This body holds a cart's gear motor in line. Datum: the motor's mounting face, z = 0; the motor lies toward -z, and its leads leave on the +y side.

- Gear flange: pilot 59.9 mm, seated at z = -6, four M4 screws on a 35 mm radius.
- Fixed ring gear: 60.04 mm outside, z = -38 to -28; it reacts 4.5 N m.
- Rotor bearing 6001 (28 x 8 mm), z = -48 to -40, fitted from the tail.
- Steel stator: 68 mm outside, z = -76 to -55, windings 5 mm longer at each end, a 3 mm keyway at +y; it reacts 1.4 N m and must stay tight at 100 °C.
- End cap: spigot 67.9 x 4 mm, seated at z = -94, four M3 screws on a 37 mm radius.
- A connector's tail, 10 mm across, enters at z = -86.
- The outside may not exceed 82 mm, since the mounting screws' heads lie beside it. 600 a year.

Sun, ring gear and rotor must share one axis, so a single body carries the seats of ring gear, front bearing and stator, and both pilots. Aluminium 6061 leads the stator's heat away, and at this volume turning needs no casting tool.

The outside is 80 mm. That leaves 6 mm of wall round the stator, enough for the cap's M3 threads, and 10 mm round the ring gear for the M4 ones.

The stator's seat is bored to 67.91 mm. Over 80 K aluminium outgrows steel by about 0.06 mm at this diameter, so 0.03 mm of the 0.09 mm interference remains. The housing is warmed to fit it. A hole at z = -59 takes a pin for the keyway, and a tapped one at -33 takes a set screw for the ring gear.

The bearing rests against a lip 2 mm thick, which also parts it from the gears. A notch 10 mm wide, open at the tail, lets the leads lie in as the cap closes.

CAD program (CadQuery, mm):

```python
"""Motor housing. The rotor's bearing goes in from the tail, against a lip toward the gears."""

import cadquery as cq

POST_HOLE = 2.95
RIM_Z = -6
MOTOR_D = 80
MOTOR_END = -94
LUG_L = 23
ELBOW_Z = MOTOR_END + 8
LEAD_WAY = 10
FLANGE_SCREW_R = 35
CAP_SCREW_R = 37
RING_D = 60
RING_W = 10
RING_Z = -38
STATOR_D = 68
STACK_Z = -55
STACK_L = 21
LIP_T = 2
KEY_Z = STACK_Z - 4
STATOR_SEAT = STATOR_D - 0.09
BEARING_FIT = 0.008
BEARINGS = {"608": (8, 22, 7), "6001": (12, 28, 8), "6004": (20, 42, 12), "6005": (25, 47, 12)}  # bore, outside, width

SHAFT_D, SHAFT_OUTSIDE, SHAFT_BEARING = BEARINGS["6001"]
SHAFT_SEAT = SHAFT_OUTSIDE - BEARING_FIT
NOSE_Z = RING_Z - LIP_T - SHAFT_BEARING  # the rotor's front bearing
RING_SCREW_Z = RING_Z + RING_W / 2

lip, seat = RING_Z - LIP_T, SHAFT_SEAT / 2

# The half section (radius, z), chamfers included
body = (
    cq.Workplane("XZ")
    .polyline([
        (STATOR_D / 2, MOTOR_END + 0.4), (STATOR_D / 2 + 0.4, MOTOR_END),
        (MOTOR_D / 2 - 0.3, MOTOR_END), (MOTOR_D / 2, MOTOR_END + 0.3),
        (MOTOR_D / 2, RIM_Z - 0.3), (MOTOR_D / 2 - 0.3, RIM_Z),
        (RING_D / 2 + 0.5, RIM_Z), (RING_D / 2, RIM_Z - 0.5),
        (RING_D / 2, RING_Z), (seat - 2, RING_Z), (seat - 2, lip), (seat, lip),
        (seat, NOSE_Z + 0.4), (seat + 0.4, NOSE_Z),
        (STATOR_D / 2 - 1, NOSE_Z), (STATOR_D / 2 - 1, STACK_Z), (STATOR_SEAT / 2, STACK_Z),
        (STATOR_SEAT / 2, STACK_Z - STACK_L), (STATOR_D / 2, STACK_Z - STACK_L - 1),
    ])
    .close()
    .revolve(360, (0, 0, 0), (0, 1, 0))
)

flange_screws = (
    cq.Workplane("XY", origin=(0, 0, RIM_Z))
    .polarArray(FLANGE_SCREW_R, 45, 360, 4)
    .circle(4 / 2)
    .extrude(-12)
)
cap_screws = (
    cq.Workplane("XY", origin=(0, 0, MOTOR_END))
    .polarArray(CAP_SCREW_R, 45, 360, 4)
    .circle(3 / 2)
    .extrude(9)
)

# a notch for the leads, open toward the cap; the stator's pin; the ring gear's set screw
side_cuts = (
    cq.Workplane("XZ")
    .moveTo(0, ELBOW_Z + LEAD_WAY / 2 - LUG_L / 2)
    .rect(LEAD_WAY, LUG_L)
    .moveTo(0, KEY_Z)
    .circle(POST_HOLE / 2)
    .moveTo(0, RING_SCREW_Z)
    .circle(4 / 2)
    .extrude(-MOTOR_D)
)

result = body.cut(flange_screws).cut(cap_screws).cut(side_cuts)
```
